An AGV's hood rises 200 mm at 5 mm/s on four hardened, chromed posts of 80 mm diameter. Each post slides in a steel tube with a plain bearing at either end, and that bearing is what we need. Its seat in the tube is 92 mm in diameter and 60 mm deep, ending at a shoulder where the bore narrows to 84 mm. The post should have 0.2 to 0.3 mm of play on its diameter once everything is fitted. A hard stop puts up to 4 kN of side load on one bearing. The space between the two is filled with grease, and the vehicle works indoors. Yearly need: 40.

Slow sliding on a hard, greased post suits phosphor bronze. Forty rings a year are turned from hollow bar.

The ring fills its seat's full 60 mm. At 4 kN that gives 4,000 / (80 × 60) = 0.8 MPa, which is low and leaves room for uneven contact when the post tilts.

It is held by a press fit alone: 92.1 mm outside in a 92 mm seat, pushed up to the shoulder. I expect the bore to close by about the same 0.1 mm, so it is turned to 80.35 mm and ends at 80.25. That gives 0.25 mm of play without reaming after assembly.

All edges have 1 mm chamfers. The outer ones start the ring in its seat, and the inner ones lead the post in.

CAD program (build123d, mm):

```python
"""Guide liner."""

import math
from build123d import *

BUSH_FIT = 0.1
POST_D = 80
LINER = (92, 60)
POST_PLAY = 0.25


def contour(steps, edge, inside=False):
    """(radius, z) along steps of (diameter, from, to), with every outside corner chamfered; a gap between two steps is a cone."""
    way, points = (-1 if inside else 1), []
    for k, (d, z0, z1) in enumerate(steps):
        for z, near, into in ((z0, k - 1, 1), (z1, k + 1, -1)):
            drop = way * (d - steps[near][0]) / 2 if 0 <= near < len(steps) else math.inf
            size, cone = min(edge, drop / 2), drop < math.inf and z not in steps[near][1:]
            points += [(d / 2 - way * size, z), (d / 2, z + into * size)][::into] if drop > 0 and d and not cone else [(d / 2, z)]
    return points


def turned(outside, bore=None, edge=1):
    """A piece turned about Z from its outside steps and its bore's."""
    inner = contour(bore, edge, inside=True) if bore else [(0, outside[0][1]), (0, outside[-1][2])]
    with BuildPart() as part:
        with BuildSketch(Plane.XZ):
            Polygon(*contour(outside, edge), *inner[::-1], align=None)
        revolve(axis=Axis.Z)
    return part.part


GUIDE_LINER = [(LINER[0] + BUSH_FIT, 0, LINER[1])], [(POST_D + POST_PLAY + BUSH_FIT, 0, LINER[1])]  # pressed in, its bore closes to that play

result = turned(*GUIDE_LINER)
```
